Front cross wall of a floor robot's wheel bay; front face y −107. Datum: floor, midway between the drive wheels, y rearward. The mast plate rests on it at z 285 (M6 at x ±90, ±195, y −89). Hood sides, inner faces x ±246, take M4 at y −122, z 160, 245; tower cladding M4 at x ±271, z 137. Steel floor (z 30–33), side plates (x ±110–113), skirt and front deck (z 85–91) join it permanently. In front: units on M4 (x −206, −125, 0, 206, z 164, 268; x 100, 166, z 178), shelf on M5 (x ±40, ±140, z 143), 57 mm fan hole (x 144, z 237, M4 50 square). Cables: 40 mm at x ±68, z 184, 248; 12 mm at x 72, z 48. Castors: 275 N m. Room: x ±309. 60 yearly.

The wall must hold a mast plate, a hood and two claddings, and be joined to steel neighbours for good. I make it from 3 mm S235, laser-cut, bent and welded, so one sheet provides all three mountings.

- The top folds rearward into a ledge, 29 mm deep and x ±215 wide, with its upper face at z 285.
- Wings fold forward at x ±246 for the hood. They run from z 152 to 265, clear of the ledge bend.
- Ears reach x ±306.5 up to z 145 for the cladding. The 7 mm between ear and wing lets the wing's bend run free.

The lower edge goes down to z 30, so floor and skirt can be welded along it and pass the castors' moment into the wall.

Three millimetres would give an M6 screw only three turns of thread, so the threaded fixings are clinch nuts, pressed into 5.4, 6.4 and 8.7 mm holes.

The model, in build123d:

```python
"""Front bulkhead."""

from functools import cache
from build123d import *

CLEARANCE = 30
FLANK = (248, -286)
HOOD_T = 2
HOOD_TOP = 300
HOOD_SCREW_Y, HOOD_SCREW_Z = 122, (160, 245)
CLAD_SCREW_X, CLAD_SCREW_Z = 271, [137 + 235 * k for k in range(5)]
CHANNEL_END = 306.5
SHEET = 3
BAY_Y = 107
BULKHEAD_X = 238
TOP_PLATE_T = 15
BAY_TOP = HOOD_TOP - TOP_PLATE_T
LEDGE_X = 215
LEDGE_Y = 78
WING_Z = (152, 265)
WING_Y = 133
EAR_TOP = 145  # the bulkheads' ears reach into the towers' feet and hold the cladding there
TOP_SCREWS = [(s * x, w * 89) for x in (90, 195) for s in (-1, 1) for w in (-1, 1)]
FRONT_GROMMETS = [(x, z) for x in (-68, 68) for z in (184, 248)]
GROMMET_HOLE = 40
LIGHT_HOLE = 12
LIGHT_HOLE_AT = (72, 48)
SHELF_SCREWS = [(x, 143) for x in (-140, -40, 40, 140)]
WALL_UNIT_Z, WALL_UNIT_SCREW, CONTROLLER_X = 216, 52, (-206, -125, 206)
RELAY_AT, RELAY_HOLES = (133, 178), [(-33, 0), (33, 0)]  # the brake release relay
FAN_AT = (144, 237)
FAN_BORE = 57
FAN_PITCH = 50
CLINCH = {4: (5.4, 7.9, 2), 5: (6.4, 8.7, 2), 6: (8.7, 11, 4)}  # shank, body, height
M4_CLINCH, M5_CLINCH, M6_CLINCH = (CLINCH[d][0] for d in (4, 5, 6))  # their holes
SIDES = (-1, 1)
UP = (0, 0, 1)
FRONT = (0, -1, 0)
RIGHT = (1, 0, 0)
CUT = Mode.SUBTRACT


def seat(x, y, z, out=UP, x_dir=None):
    """A place on a face, with its z pointing out of it."""
    return Location(Plane((x, y, z), x_dir=x_dir or (UP if out[0] else RIGHT), z_dir=out))


def across(side):
    return (side, 0, 0)


def rect(u0, u1, v0, v1, radius=0, mode=Mode.ADD):
    with Locations(((u0 + u1) / 2, (v0 + v1) / 2)):
        if radius:
            RectangleRounded(abs(u1 - u0), abs(v1 - v0), radius, mode=mode)
        else:
            Rectangle(abs(u1 - u0), abs(v1 - v0), mode=mode)


def circles(d, points, mode=CUT):
    with Locations(*points):
        Circle(d / 2, mode=mode)


def rod(d, z0, z1, mode=Mode.ADD):
    with Locations((0, 0, (z0 + z1) / 2)):
        Cylinder(d / 2, abs(z1 - z0), mode=mode)


def holes(d, depth, seats):
    with Locations(*seats):
        rod(d, -depth, 0, CUT)


def shifted(points, distance):
    """An open line of points moved to its left, with mitred corners."""
    points = [Vector(*p) for p in points]
    normals = [Vector(a.Y - b.Y, b.X - a.X).normalized() for a, b in zip(points, points[1:])]
    mitres = [normals[0], *((a + b) / (1 + a.dot(b)) for a, b in zip(normals, normals[1:])), normals[-1]]
    return [p + m * distance for p, m in zip(points, mitres)]


def rounded_at(face, corners):
    for point, radius in corners:
        face = face.fillet_2d(radius, [face.vertices().sort_by_distance(point)[0]])
    return face


def folded(points, t):
    """The section of a bent sheet that lies to the left of the points; inside radii equal the thickness."""
    a, b = shifted(points, 0), shifted(points, t)
    lefts = [(q - p).cross(r - q).Z > 0 for p, q, r in zip(a, a[1:], a[2:])]
    corners = [(p, 2 * t if left else t) for p, left in zip(a[1:], lefts)] + [(p, t if left else 2 * t) for p, left in zip(b[1:], lefts)]
    return rounded_at(Face(Wire.make_polygon(a + b[::-1])), corners)


def spread(at, points):
    return [(at[0] + u, at[1] + v) for u, v in points]


def both(points):
    return [(s * x, y) for s in SIDES for x, y in points]


def bulkhead(ledge_from, cuts):
    """A cross wall, with ledges for the top plate, wings for the hood and ears for the cladding; its outer face is at y = -BAY_Y."""
    wing, top = FLANK[0] - HOOD_T, BAY_TOP - 8
    with BuildPart() as wall:
        with BuildSketch(Plane.XZ.offset(BAY_Y)):
            rect(-BULKHEAD_X, BULKHEAD_X, CLEARANCE, top)
            rect(-CHANNEL_END, CHANNEL_END, CLEARANCE, EAR_TOP)
            circles(M4_CLINCH, both([(CLAD_SCREW_X, CLAD_SCREW_Z[0])]))
        extrude(amount=-SHEET)
        with BuildSketch(Plane.YZ.offset(ledge_from)):
            add(folded([(-LEDGE_Y, BAY_TOP), (-BAY_Y, BAY_TOP), (-BAY_Y, top)], SHEET))
        extrude(amount=LEDGE_X - ledge_from)
        with BuildSketch(Plane.XY.offset(WING_Z[0])):
            add(folded([(wing, -WING_Y), (wing, SHEET - BAY_Y), (BULKHEAD_X, SHEET - BAY_Y)], SHEET))
        extrude(amount=WING_Z[1] - WING_Z[0])
        mirror(about=Plane.YZ)
        holes(M6_CLINCH, SHEET, [seat(x, y, BAY_TOP) for x, y in TOP_SCREWS if y < 0])
        holes(M4_CLINCH, SHEET, [seat(s * wing, -HOOD_SCREW_Y, z, across(s)) for s in SIDES for z in HOOD_SCREW_Z])
        for d, points in cuts:
            holes(d, SHEET, [seat(x, -BAY_Y, z, FRONT) for x, z in points])
    return wall.part


WALL_UNIT_SCREWS = [(x, WALL_UNIT_Z + s * WALL_UNIT_SCREW) for x in (*CONTROLLER_X, 0) for s in SIDES] + spread(RELAY_AT, RELAY_HOLES)
FAN_HOLES = [(u * FAN_PITCH / 2, v * FAN_PITCH / 2) for u in SIDES for v in SIDES]
FAN_SCREWS = spread(FAN_AT, FAN_HOLES)


@cache
def make_front_bulkhead():
    return bulkhead(0, [(GROMMET_HOLE, FRONT_GROMMETS), (LIGHT_HOLE, [LIGHT_HOLE_AT]), (FAN_BORE, [FAN_AT]), (M4_CLINCH, WALL_UNIT_SCREWS + FAN_SCREWS), (M5_CLINCH, SHELF_SCREWS)])


result = make_front_bulkhead()
```
